The part is the face of a wide cabinet drawer, and it also ties the front of the drawer box together. Heights are from the cabinet's base, widths from the centre line.

The cabinet's sides end 448.5 out. The doors above start 256 up. Behind the front come two box sides, 15 thick and centred 413.25 out, with cams for pins 67 and 131 up and a dowel 99 up. Two battens, centred 150 out and 26.5 up, have one cam each. The 2.7 mm bottom sheet lies 34 up and reaches 409.75 out; it needs holding along its front edge.

Two cup handles, 86 x 27, take M4 screws 64 apart from behind. People will pull either one alone, with about 25 N. The drawer carries 10 kg. Nothing but the handles should show in front. 10,000 a year.

I make it 897 x 250 in 15 mm foil-faced MDF. It reaches the outer faces of both sides and leaves 3 above the base and 3 below the doors.

All joints are blind from behind. The six cam pins have pilots 12 deep, which leave 3 of board, and the two dowel holes are 10.5 deep. The bottom sheet's front edge sits in a groove 3.2 wide and 5 deep. The front is wider than the box, so a groove run right through would show at both ends; this one stops just past the sheet, with the cutter's round ends.

The handles sit 200 either side of the centre. That suits two hands, and keeps a one-handed pull from twisting the drawer as much as handles near the ends would. Their holes are 4.5 for M4 screws.

All four edges are in view when the drawer is open and are banded before the CNC boring.

The part in CadQuery (millimetres):

```python
"""Drawer front, centred on the origin, its inner face at +Y.

HANDLE_Z, BOX_Z, BOTTOM_Z and FRONT_Z are heights from the ground; the brief's heights start at FLOOR, 138 up.
"""

import cadquery as cq

HANDS = (-1, 1)
LEG_H = 120
SLAB, BOARD = 18, 15  # top and base; all other boards
INSIDE = 867  # between the sides
GROOVE, GROOVE_DEEP, TONGUE = 3.2, 5, 4  # a sheet enters its groove by TONGUE
FLOOR = LEG_H + SLAB
GAP = 3  # between the fronts
DOOR_W = 447
FRONT_H = 250
FRONT_W = 2 * DOOR_W + GAP
HANDLE_X = 200
HANDLE_Z = 250
HANDLE_SCREWS = 64
M4_CLEAR = 4.5
BOX_H = 160
BOX_Z = 157
BATTEN_X = 150
RUNNER_GAP, BOX_PLAY = 12.5, 0.5  # the runners take a box that is 0 to 1 under size
BOX_IN = INSIDE - 2 * (RUNNER_GAP + BOARD) - BOX_PLAY
BOX_SIDE_X = (BOX_IN + BOARD) / 2
BOTTOM_Z = BOX_Z + BOARD
PITCH = 32
PIN_PILOT = 5
PIN_DEEP = 12
DOWEL_D = 8
DOWEL_IN = 10
DOWEL_ROOM = 0.5
FRONT_Z = FLOOR + GAP + FRONT_H / 2

PAIR = (-PITCH, PITCH)
BOX_MID_Z = BOX_Z + BOX_H / 2 - FRONT_Z
BATTEN_Z = BOX_Z + BOARD / 2 - FRONT_Z

PINS = [(h * BOX_SIDE_X, BOX_MID_Z + s) for h in HANDS for s in PAIR]
PINS += [(h * BATTEN_X, BATTEN_Z) for h in HANDS]
DOWELS = [(h * BOX_SIDE_X, BOX_MID_Z) for h in HANDS]
BOSSES = [(h * HANDLE_X + s * HANDLE_SCREWS / 2, HANDLE_Z - FRONT_Z) for h in HANDS for s in HANDS]

# the inner face, looking into the board
back = cq.Workplane("XZ", origin=(0, BOARD / 2, 0))


def holes(places, d, depth):
    return back.pushPoints(places).circle(d / 2).extrude(depth)


groove = (
    back.pushPoints([(0, BOTTOM_Z + GROOVE / 2 - FRONT_Z)])
    .slot2D(BOX_IN + 2 * TONGUE + GROOVE, GROOVE)
    .extrude(GROOVE_DEEP)
)

result = (
    cq.Workplane("XY")
    .box(FRONT_W, BOARD, FRONT_H)
    .cut(groove)
    .cut(holes(PINS, PIN_PILOT, PIN_DEEP))
    .cut(holes(DOWELS, DOWEL_D, DOWEL_IN + DOWEL_ROOM))
    .cut(holes(BOSSES, M4_CLEAR, BOARD))
)
```
